The robot's fog mast, a white 75 × 3 PVC pipe, has to come off for transport and go back facing the same way. This part is the pipe's permanent foot.

It stands on a flat, fixed PVC face with an O-ring of 75 bore and 3 cord, lying inside radius 41. Two 3 mm pins rise 3.5 from that face at radius 45, 30° either side of the rear. A hand nut with an internal M100 × 2 thread slides over the part from above. Its opening is 87 across, its inner ledge presses down 7 above the face, and its top ends at 14.

Someone may lean on the mast's head: 35 N, 416 above the face. Disinfectant fog flows up inside, and condensate runs back down. The foot is in plain sight. Build 200 a year. All sizes in mm.

A PVC pipe is best cemented into PVC, so the part is turned from thick PVC tube.

The flange is 97 mm across, just inside the nut's thread, and 7 mm thick to meet its ledge. Above it the body narrows to 86 mm, which passes the nut's opening.

The pipe sits 39 mm deep in a 75.2 mm socket and rests on a shoulder with its own 69 mm bore. Fog and condensate therefore meet no step. The lean brings 35 × 0.416 = 14.6 N m. As a couple over two thirds of the socket's depth, that is about 560 N, which the wall, 4.6 mm thick under the flutes, and some 9,000 mm² of cemented surface take easily.

Two blind holes, 3.2 mm wide and 5 deep, drop over the pins. As these aren't opposite each other, the mast fits only one way. Twenty shallow flutes, 0.8 mm deep, run down the visible part.

The model, in build123d:

```python
"""Mast socket."""

import math
from build123d import *

def polar(radius, degrees, centre=(0, 0)):
    """The place at that angle from the front, toward +x."""
    return centre[0] + radius * math.sin(math.radians(degrees)), centre[1] - radius * math.cos(math.radians(degrees))


PIPE_D = 75
PIPE_WALL = 3
SOCKET_R = 43
SOCKET_H = 49
SOCKET_FLOOR = 10
UNION_FLANGE_R = 48.5
UNION_FLANGE_T = 7
FLUTES, FLUTE_D, FLUTE_DEEP, FLUTE_LONG = 20, 10, 0.8, 28
KEY_PINS = [polar(45, angle) for angle in (150, 210)]
KEY_HOLE = (3.2, 5)


def outline(points, inset=0, axis=False):
    """The face within an outline, moved inward by inset; with axis, the side on u = 0 stays."""
    spots = [Vector(*p[:2]) for p in points]
    sides = list(zip(spots, spots[1:] + spots[:1]))
    ways = [(b - a).normalized() for a, b in sides]
    moves = [0 if axis and a.X == b.X == 0 else inset for a, b in sides]
    turns = []
    for k, (point, spot) in enumerate(zip(points, spots)):
        a, b = ways[k - 1], ways[k]
        sine = a.cross(b).Z
        spot += (b * moves[k - 1] - a * moves[k]) / sine
        radius = point[2] - math.copysign(1, sine) * inset if len(point) > 2 else 0
        half = math.radians(a.get_angle(b)) / 2
        reach, sink = radius * math.tan(half), radius * (1 / math.cos(half) - 1)
        turns.append((spot - a * reach, spot + (b - a).normalized() * sink, spot + b * reach) if radius > 0 else (spot,))
    edges = []
    for here, there in zip(turns, turns[1:] + turns[:1]):
        if len(here) == 3:
            edges.append(Edge.make_three_point_arc(*here))
        if (there[0] - here[-1]).length > 1e-6:
            edges.append(Edge.make_line(here[-1], there[0]))
    return Face(Wire(edges))


def sized(d, spots, centre=(0, 0)):
    """Holes of one diameter, as (x, y, d)."""
    return [(centre[0] + x, centre[1] + y, d) for x, y in spots]


def circles(spots):
    return [Face(Wire.make_circle(d / 2, Plane((x, y, 0)))) for x, y, d in spots]


def turned(profile, inset=0):
    """A profile revolved about z."""
    with BuildPart() as p:
        with BuildSketch(Plane.XZ):
            add(outline(profile, inset, axis=True))
        revolve(axis=Axis.Z)
    return p.part


PIPE_R, PIPE_BORE_R = PIPE_D / 2, PIPE_D / 2 - PIPE_WALL
SOCKET_PROFILE = [(PIPE_BORE_R, 0), (UNION_FLANGE_R - 0.5, 0), (UNION_FLANGE_R, 0.5), (UNION_FLANGE_R, UNION_FLANGE_T), (SOCKET_R, UNION_FLANGE_T),
                  (SOCKET_R, SOCKET_H - 1), (SOCKET_R - 1, SOCKET_H),
                  (PIPE_R + 1.1, SOCKET_H), (PIPE_R + 0.1, SOCKET_H - 1), (PIPE_R + 0.1, SOCKET_FLOOR), (PIPE_BORE_R, SOCKET_FLOOR)]


def flute_centres(radius):
    return [polar(radius + FLUTE_D / 2 - FLUTE_DEEP, (k + 0.5) * 360 / FLUTES) for k in range(FLUTES)]


def fluted(profile, radius, top):
    with BuildPart() as p:
        add(turned(profile))
        with BuildSketch(Plane.XY.offset(top)):
            add(circles(sized(FLUTE_D, flute_centres(radius))))
        extrude(amount=-FLUTE_LONG, mode=Mode.SUBTRACT)
    return p.part


with BuildPart() as p:
    add(fluted(SOCKET_PROFILE, SOCKET_R, SOCKET_H))
    with BuildSketch():  # for the pins that set which way the mast faces
        add(circles(sized(KEY_HOLE[0], KEY_PINS)))
    extrude(amount=KEY_HOLE[1], mode=Mode.SUBTRACT)

result = p.part
```
